The metal blades of an adjustable leg socket need a soft outer cover, so that they don't wear through trousers or feel hard to the hand. 900 a year.

A blade is 42 mm wide and 5 thick, curved across its width to a 70 mm radius on the outside. It bends gently along its length, with radii down to 200 mm. On the limb's side it gets a pad, 48 wide and 3 thick, to which your cover will be joined. Heights from the base's top: the blade's foot is at 7.5. A metal cuff encloses the first 20.5 mm of the blade. On two blades a spacer 8 mm across sits on the outer face, with its centre at 265. From about 260 up to the blades' tops, at 336, the socket's padded brim covers them. The cover must stay clear of both cuff and spacer.

It slides on over the blade's top and carries no load. It meets sweat, and has to survive washing.

A cover that is pulled over the top and still lies close needs some stretch, so I use a stretch fabric 2 mm thick. It is formed to the blade's contour; a flat strip would wrinkle at the bends.

The panel covers the outer face and wraps both edges as far as the limb's side of the pad, where the two are sewn together. The seam therefore lies at the pad's edge and not on the visible face. Inside, the cover is 48 mm wide, the width of the pad, which leaves 3 mm beside each edge of the blade. Outside it is 52 mm, with shoulders of 7 mm radius so that cloth slides over them.

It starts level with the cuff's top and ends 260 mm above the base. The spacer's lower edge is at 261, so one length fits all three blades. The two long edges, at the seams, are rounded.

The model, in FreeCAD:

```python
"""Sleeve."""

from math import cos, radians, sin, sqrt
import FreeCAD as App
import Part
from FreeCAD import Vector

CUFF_H = 20.5
CUFF_LEAN = 10
STRUT_FOOT = (71, 7.5)
STRUT_CURVE = 70
STRUT_T = 5
STRUT_RUN = [25, (200, 14.5), 25, (600, -8.5), 33, (300, 4)]  # straights, and bends toward the limb, up to the upright top
SLEEVE_HALF, SLEEVE_SKIN, SLEEVE_PAD, SLEEVE_SHOULDER = 26, 2, 3, 7
SLEEVE_TOP = 260


def polar(r, angle):
    return Vector(r * cos(radians(angle)), 0, r * sin(radians(angle)))


def along_strut(section, start, top, lean=0):
    """Sweeps a section up the strut's contour, from a distance above its foot to a height, where its end may lean."""
    heading = 90 - CUFF_LEAN
    at = Vector(STRUT_FOOT[0], 0, STRUT_FOOT[1]) + polar(start, heading)
    pieces = []
    for step in [STRUT_RUN[0] - start, *STRUT_RUN[1:], 120]:
        place = App.Placement(at, App.Rotation(Vector(0, 1, 0), 90 - heading))
        place = place * App.Placement(Vector(-STRUT_CURVE, 0, 0), App.Rotation())
        face = section.transformed(place.toMatrix())
        if isinstance(step, tuple):
            radius, turn = step
            side = 1 if turn > 0 else -1
            centre = at + polar(radius, heading + 90 * side)
            pieces.append(face.revolve(centre, Vector(0, -side, 0), abs(turn)))
            at = centre + polar(radius, heading - 90 * side + turn)
            heading += turn
        else:
            pieces.append(face.extrude(polar(step, heading)))
            at = at + polar(step, heading)
    swept = pieces[0].multiFuse(pieces[1:])

    # the last straight is upright, so its end is right above the strut's crown
    above = Part.makeBox(200, 100, 150, Vector(-100, -50, 0))
    place = App.Placement(Vector(at.x, 0, top), App.Rotation(Vector(0, 1, 0), lean))
    return swept.cut(above.transformed(place.toMatrix())).removeSplitter()


def sleeve_hem(strut_t):
    return sqrt((STRUT_CURVE - strut_t - SLEEVE_PAD) ** 2 - (SLEEVE_HALF - SLEEVE_SKIN) ** 2)


def sleeve_panel(strut_t):
    """The C-shaped section of the outer panel, around the limb's axis."""
    hem = sleeve_hem(strut_t)
    outer_r, inner_r = STRUT_CURVE + SLEEVE_SKIN, STRUT_CURVE
    outer_y, inner_y = SLEEVE_HALF, SLEEVE_HALF - SLEEVE_SKIN
    outer_fillet, inner_fillet = SLEEVE_SHOULDER, SLEEVE_SHOULDER - SLEEVE_SKIN
    lip = SLEEVE_SKIN - 0.1

    # both shoulder fillets share a centre
    shoulder_y = outer_y - outer_fillet
    shoulder = Vector(sqrt((outer_r - outer_fillet) ** 2 - shoulder_y ** 2), shoulder_y, 0)
    out = Vector(shoulder).normalize()
    middle = (out + Vector(0, 1, 0)).normalize()

    outer_start, inner_end = out * outer_r, out * inner_r
    outer_tangent = Vector(shoulder.x, outer_y, 0)
    inner_tangent = Vector(shoulder.x, inner_y, 0)
    hem_corner = Vector(hem, outer_y, 0)
    lip_start = Vector(hem, inner_y + lip, 0)
    lip_middle = Vector(hem + lip * (1 - sqrt(0.5)), inner_y + lip * (1 - sqrt(0.5)), 0)
    lip_end = Vector(hem + lip, inner_y, 0)

    # one side, from the outer face around the hem to the inner face
    half = [
        Part.Arc(outer_start, shoulder + middle * outer_fillet, outer_tangent).toShape(),
        Part.LineSegment(outer_tangent, hem_corner).toShape(),
        Part.LineSegment(hem_corner, lip_start).toShape(),
        Part.Arc(lip_start, lip_middle, lip_end).toShape(),
        Part.LineSegment(lip_end, inner_tangent).toShape(),
        Part.Arc(inner_tangent, shoulder + middle * inner_fillet, inner_end).toShape(),
    ]
    other_half = [edge.mirror(Vector(0, 0, 0), Vector(0, 1, 0)) for edge in reversed(half)]
    inner = Part.Arc(inner_end, Vector(inner_r, 0, 0), Vector(inner_end.x, -inner_end.y, 0)).toShape()
    outer = Part.Arc(Vector(outer_start.x, -outer_start.y, 0), Vector(outer_r, 0, 0), outer_start).toShape()
    return Part.Face(Part.Wire(half + [inner] + other_half + [outer]))


strut_t = STRUT_T
top = SLEEVE_TOP

panel = sleeve_panel(strut_t)

result = along_strut(panel, CUFF_H, top, CUFF_LEAN)
Part.show(result)
```
